A lifting plate rides on four steel screws. Each needs a nut under the plate.

Datum: the screw's axis and the plate's underside, z up.
- Screw: Tr30 x 6. With the plate down, its thread runs from z -50 to 56; with the plate up 60, to z -4. Its upper end is chamfered 4 x 45 degrees.
- Plate: 10 thick, a 40 mm hole, and four 6.6 holes on a 53 circle at 45 degrees. M6 screws come from above.
- The nut must find its own centre on the screw before it is tightened.
- Load: plate on nut, 2.1 kN usual and 4.4 kN at worst. 15 mm/s, many short strokes a day.
- Regreasing: an M6 x 1 nipple toward +x at z -22, where a hole in the surrounding wall lets a grease gun in.
- As the plate is lowered in, a motor passes 25.8 mm from the axis on the y side.
- 1,200 a year.

A nut that slides under load on a steel screw wants phosphor bronze, and its round shape wants a lathe. Pilot, bore and thread are cut in one chucking, so they are true to each other.

The body is 42 across and reaches 38 below the plate. The worst place is the top of the stroke, where the screw ends inside the nut: about 26 mm of full thread still bears, or 4.3 turns of 254 mm². At 4.4 kN that is 4 MPa, low enough for greased bronze.

The plate rests on a flange 64 across and 12 thick, so the load presses the joint together and the M6 screws only hold it. The pilot is 39.4 in the 40 mm hole, a float of 0.3 a side for centring.

Two flats, 50 apart, let the motor pass with 0.8 mm to spare. Both mouths are sunk 4 x 45 degrees, past the thread's root, so the thread runs out without a feather edge. The nipple's hole opens straight into the thread.

The model, in build123d:

```python
"""Lift nut."""

import math
from build123d import *

CLEARANCE, FLOOR_T = 30, 8
FLOOR = CLEARANCE + FLOOR_T
LEAD, THREAD_D, THREAD_PLAY = 6, 30, 0.1  # Tr30 x 6 to DIN 103
PLATE_Z = 200
NUT_D, NUT_L, NUT_FLANGE, NUT_PILOT, NUT_PCD = 42, 38, (64, 12), (40, 5), 53
FLOAT = 0.3  # a side: the nut centres itself on its screw before it is tightened
NUT_SINK = 4  # both mouths are sunk past the thread's root, so that it runs out without a feather edge
NUT_FLATS = 50  # across the flange: a motor passes them as the lift plate goes in
NIPPLE_Z = 178
NIPPLE_D = 6
HANG = (Align.CENTER, Align.CENTER, Align.MAX)
CUT, KEEP = Mode.SUBTRACT, Mode.INTERSECT


def polar(r, angle):
    return r * math.cos(math.radians(angle)), r * math.sin(math.radians(angle))


def ring(pcd, count, start=0):
    return [polar(pcd / 2, start + 360 * k / count) for k in range(count)]


def chamfered(points):
    """An outline from (r, z) points; a third number breaks that corner by so much."""
    out = []
    for before, here, after in zip([points[-1], *points], points, [*points[1:], points[0]]):
        for other in (before, after) if len(here) > 2 else ():
            k = here[2] / math.dist(here[:2], other[:2])
            out.append((here[0] + k * (other[0] - here[0]), here[1] + k * (other[1] - here[1])))
        out += [here] * (len(here) == 2)
    return out


def turned(points):
    with BuildPart() as part:
        with BuildSketch(Plane.XZ):
            Polygon(*chamfered(points), align=None)
        revolve(axis=Axis.Z)
    return part.part


def root_width(root):
    """How wide the thread's groove is at its root."""
    return LEAD / 2 + THREAD_PLAY - 2 * abs(root - THREAD_D / 2 + LEAD / 4) * math.tan(math.radians(15))


def thread_turn(mouth, root):
    """One turn of a 30 degree groove from radius mouth to radius root, its middle at z = 0 on +x."""
    middle = THREAD_D / 2 - LEAD / 4
    half = lambda r: root_width(root) / 2 + abs(r - root) * math.tan(math.radians(15))
    section = Face(Wire.make_polygon([(mouth, 0, -half(mouth)), (root, 0, -half(root)), (root, 0, half(root)), (mouth, 0, half(mouth))]))
    return Solid.sweep(section, Edge.make_helix(LEAD, LEAD, middle), is_frenet=True)


NUT_RING = ring(NUT_PCD, 4, 45)
NUT_BORE = THREAD_D / 2 - LEAD / 2
NUT_ROOT = THREAD_D / 2 + 0.5
FLANGE_PROFILE = [(NUT_FLANGE[0] / 2, -NUT_FLANGE[1], 0.5), (NUT_FLANGE[0] / 2, 0, 0.5), (NUT_PILOT[0] / 2 - FLOAT, 0), (NUT_PILOT[0] / 2 - FLOAT, NUT_PILOT[1], 0.5)]  # flange and pilot
NUT_PROFILE = [(NUT_BORE, -NUT_L, NUT_SINK), (NUT_D / 2, -NUT_L, 1), (NUT_D / 2, -NUT_FLANGE[1]), *FLANGE_PROFILE, (NUT_BORE, NUT_PILOT[1], NUT_SINK)]
NUT_PHASE = (FLOOR - PLATE_Z + LEAD / 2) % LEAD  # the height of its groove on +x
NIPPLE = Pos(NUT_D / 2, 0, NIPPLE_Z - PLATE_Z) * Rot(0, 90, 0)

with BuildPart() as nut:
    add(turned(NUT_PROFILE))
    Box(2 * NUT_FLANGE[0], NUT_FLATS, 4 * NUT_L, mode=KEEP)
    with Locations(*NUT_RING):
        Cylinder(6 / 2, NUT_FLANGE[1], align=HANG, mode=CUT)
    with Locations(NIPPLE):
        Cylinder(NIPPLE_D / 2, NUT_D / 2, align=HANG, mode=CUT)
    groove = thread_turn(NUT_BORE - 0.5, NUT_ROOT)
    for k in range(-NUT_L // LEAD - 1, 2):
        add(groove.moved(Pos(0, 0, k * LEAD + NUT_PHASE)), mode=CUT, clean=False)

result = nut.part
```
